A blower in a battery floor cleaner needs its wheel. It should move about 1.05 l/s at 11,000 rpm with only 0.55 N mm from the motor, turning anticlockwise seen from above. The air is filtered but may be damp.

Heights are from the scroll's floor, on the fan's axis. Air enters through a 22 mm hole in that floor. The ceiling is at 9.2, and the nearest wall is 25.8 from the axis. Above the ceiling a recess at least 18.9 wide gives room up to the motor's boss at 15.2. The motor's shaft is 2 mm, knurled at its tip, and comes down to 7.8. Vibration must stay low, as the motor has plain bearings. Quantity: 100,000 a year.

With 0.6 W at the shaft, the wheel should be as large as the scroll allows: 50 mm, which leaves 0.8 mm at the rim, the floor and the ceiling. Its tips run at 29 m/s.

Nine backward-curved blades, 1.2 mm thick, hang under a 1.2 mm disc. They start at the edge of the 22 mm inlet. Backward curves keep the power from climbing when air flows freely, which protects a weak motor.

Acetal is moulded to close sizes and grips a steel shaft well. Stress from spinning is small: 1,410 x 29² is 1.2 MPa. The blades all point one way, so they come out of a two-part mould, and a gate on the hub fills them evenly for balance.

The hub rises into the recess and gives the shaft 6.6 mm of grip in a 1.94 mm bore. The bore is blind, so the shaft's end sets the wheel's height when it is pressed on.

The model, in CadQuery:

```python
"""Impeller. Backward-curved blades hang under the disc; it turns anticlockwise, seen from above.

z = 0 is at the blades' lower edges, 0.8 above the scroll's floor. FAN_MOTOR_Z and IMPELLER_Z are heights above the ground that the cleaner stands on.
"""

import math
import cadquery as cq

DRAFT = 1
THIN = 1.6
GRIP = 0.06  # press fits of acetal on steel
MOTOR_BOSS_H = 1.6
MOTOR_SHAFT = 2
MOTOR_SHAFT_L = 9
EYE_D = 22
FAN_MOTOR_Z = 33.8
IMPELLER_R, IMPELLER_Z, IMPELLER_H, BLADES = 25, 17.8, 7.6, 9


def polar(r, angle):
    return r * math.cos(math.radians(angle)), r * math.sin(math.radians(angle))


def lean(height, angle=DRAFT):
    return abs(height) * math.tan(math.radians(angle))


disc, hub_top, tip = IMPELLER_H - 1.2, FAN_MOTOR_Z - MOTOR_BOSS_H - 0.8 - IMPELLER_Z, FAN_MOTOR_Z - MOTOR_SHAFT_L - IMPELLER_Z
hub_r, bore_r = 5.6 / 2, (MOTOR_SHAFT - GRIP) / 2
nose = tip - THIN

blade = (
    cq.Workplane("XY", origin=(0, 0, disc))
    .moveTo(EYE_D / 2, 0)
    .radiusArc(polar(IMPELLER_R - 0.8, -42), 20)
    .offset2D(1.2 / 2)
    .extrude(-disc, taper=DRAFT)
)

impeller = (
    cq.Workplane("XZ")
    .polyline([
        (0, nose),  # the shaft bottoms in this nose
        (hub_r - lean(disc - nose, 45), nose),
        (hub_r, disc),
        (IMPELLER_R, disc),
        (IMPELLER_R, IMPELLER_H),
        (hub_r - lean(IMPELLER_H - disc), IMPELLER_H),
        (hub_r - lean(hub_top - disc), hub_top),
        (bore_r + 0.2, hub_top),
        (bore_r, hub_top - 0.2),
        (bore_r, tip),
        (0, tip),
    ])
    .close()
    .revolve(360, (0, 0, 0), (0, 1, 0))
)
for i in range(BLADES):
    impeller = impeller.union(blade.rotate((0, 0, 0), (0, 0, 1), i * 360 / BLADES))

result = impeller
```
